- Base of the pedestal that carries a robot's arm on the hull's deck.
- Datum: the arm's centre plane, and the front face of the pedestal's front web.
- Deck threads: four M8, 56 mm to each side, at 8 and 42 mm behind the datum.
- Standing on it, and joined for good: two upright cheeks in aluminium 6061, 8 mm thick, inner faces 19 mm from the centre plane, from 0 to 58 mm behind the datum. Two 6 mm webs stand between them.
- The arm's drive can tip the pedestal forward with 90 N m.
- Two of the screws are lifting eyes for a robot of about 45 kg.
- Outdoors in rain. 30 a year.

Tipping forward, the plate turns about its front edge and pulls on the two rear screws, 46 mm behind that edge. Each takes 90 / (2 × 0.046) = 980 N. From a screw to the cheek's outer face is 29 mm, so the plate bends with 28 N m. Over a strip 40 mm wide and 8 mm thick that is about 67 MPa. 6061 bears this even where welding has softened it.

The alloy matches the cheeks, so everything can be welded together. A flat profile with four holes needs only laser cutting.

The plate is 136 × 66 mm. It runs 12 mm past the screws at the sides and 4 mm past the cheeks at front and back, which leaves a ledge for the weld. The holes are 9 mm for M8, and the corners are rounded to 6 mm.

The model, in CadQuery:

```python
"""Pedestal foot. The arm's centre plane is x = 0, and the front face of the front web is y = 174; y runs to the rear, and z up from the plate's underside."""

import cadquery as cq

THREADS = {2: (0.4, 2.4, 3.8, 1.5), 3: (0.5, 3.4, 5.5, 2.5), 4: (0.7, 4.5, 7, 3), 5: (0.8, 5.5, 8.5, 4), 6: (1, 6.6, 10, 5), 8: (1.25, 9, 13, 6)}
FOOT_X, FOOT_YS, FOOT_T, FOOT_BOLT_X, FOOT_BOLT_YS = 68, (170, 236), 8, 56, (182, 216)
FOOT_BOLTS = [(a * FOOT_BOLT_X, y) for y in FOOT_BOLT_YS for a in (1, -1)]

result = (
    cq.Workplane("XY")
    .center(0, sum(FOOT_YS) / 2)
    .rect(2 * FOOT_X, FOOT_YS[1] - FOOT_YS[0])
    .extrude(FOOT_T)
    .edges("|Z")
    .fillet(6)
    .cut(cq.Workplane("XY").pushPoints(FOOT_BOLTS).circle(THREADS[8][1] / 2).extrude(FOOT_T))
)
```
